Behind a robot's elbow, cables and an air hose come up in the open, and this part shields them and carries a signal socket and an air fitting, both with M16 threads and 19 mm nuts. From the elbow's axis, x forward and y left, it is fixed to a casing face at y = 78 by two M6, at x = 38, z = 121 and x = −7, z = 140. A box stands ahead from x = 57, a motor to the right from y = −41, and the lower arm swings past from y = 97, with a stop pin that sweeps a 106 mm radius beyond y = 80. Hirers lean on it, so its free edge should take 150 N; dusty halls, 1,500 a year.

All the fixing is on one side, so the cover is a hood that hangs from a side plate: one piece of sheet, laser cut, bent and powder coated.

The top runs back level, falls at 44° and ends in a short skirt. The slope carries the two 16.2 mm holes, 45 mm apart, so the plugs point up and back, clear of the box. The side plate is folded down from the top edge only. It stands 5 mm off the slope and skirt, which needs no weld but leaves a narrow gap that dust can enter.

A push of 150 N on the free edge, 114 mm out, puts 17 N·m on the 84 mm long side bend. In 3 mm sheet that is 17,100 / 126 = 136 MPa. In 2 mm it would be 305, and S235 would yield.

The side plate's lower edge stays at least 110 mm above the axis, outside the stop pin's sweep. Three small holes in it take ties for the leads.

The model, in CadQuery:

```python
"""Elbow cover."""

from math import atan2, pi, tan
import cadquery as cq

CLEAR = {3: 3.4, 4: 4.5, 5: 5.5, 6: 6.6, 8: 9, 10: 11, 12: 13, 16: 18}
COVER_T = 3
GLAND_HOLE = 16.2
NECK_X = 55
ELBOW_COVER_BOLTS = [(38, 121), (-7, 140)]
HOOD_PATH, HOOD_Y = [(NECK_X - 1, 206), (-36, 206), (-84, 160), (-84, 126)], (-36, 78)
HOOD_SOCKET_Y, HOOD_AIR_Y, HOOD_TIE_HOLES = 45, 0, [(-32, 190), (-24, 170), (-24, 156)]

(front, top), (ridge, _), (rear, eave), (_, skirt) = HOOD_PATH
(right, left), t = HOOD_Y, COVER_T
slope = atan2(top - eave, ridge - rear)


def under_hood(shift, r):
    """All that lies under the hood's middle line, moved outward by `shift`, with bends of radius r."""
    dx, dz = shift * tan(slope / 2), shift * tan((pi / 2 - slope) / 2)
    return (
        cq.Workplane("XZ", origin=(0, left - 5, 0))
        .polyline([
            (front, top + shift),
            (ridge - dx, top + shift),
            (rear - shift, eave + dz),
            (rear - shift, skirt),
            (front, skirt),
        ])
        .close()
        .extrude(left - 5 - right)
        .edges("|Y and (not >X) and (not <Z)")
        .fillet(r)
    )


def under_side(y, z, r):
    """A block out to y and up to z, with its upper left edge rounded."""
    return (
        cq.Workplane("XY", origin=(ridge + 6, 0, 160))
        .box(front - ridge - 6, y, z - 160, centered=False)
        .edges("|X and >Y and >Z")
        .fillet(r)
    )


hood = under_hood(t / 2, 2 * t).cut(under_hood(-t / 2, t))
side = under_side(left + t, top + t / 2, 2 * t).cut(under_side(left, top - t / 2, t))

plate = (
    cq.Workplane("XZ", origin=(0, left + t, 0))
    .polyline([
        (front, top - 7),
        (ridge - 4, top - 7),
        (rear - 1, eave - 2),
        (rear - 1, skirt),
        (14, skirt),
        (20, 110),
        (front, 110),
    ])
    .close()
    .extrude(t)
    .edges("|Y and (not (>X and >Z))")
    .fillet(4)
)

piece = hood.union(side).union(plate)

for spots, d in ((ELBOW_COVER_BOLTS, CLEAR[6]), (HOOD_TIE_HOLES, CLEAR[4])):
    piece = piece.cut(
        cq.Workplane("XZ", origin=(0, left + t, 0)).pushPoints(spots).circle(d / 2).extrude(t)
    )

# A place on the elbow cover's slope
hood_seat = cq.Plane(
    origin=((ridge + rear) / 2, 0, (top + eave) / 2),
    xDir=(0, 1, 0),
    normal=(eave - top, 0, ridge - rear),
)
piece = piece.cut(
    cq.Workplane(hood_seat)
    .pushPoints([(HOOD_SOCKET_Y, 0), (HOOD_AIR_Y, 0)])
    .circle(GLAND_HOLE / 2)
    .extrude(2 * t, both=True)
)

result = piece
```
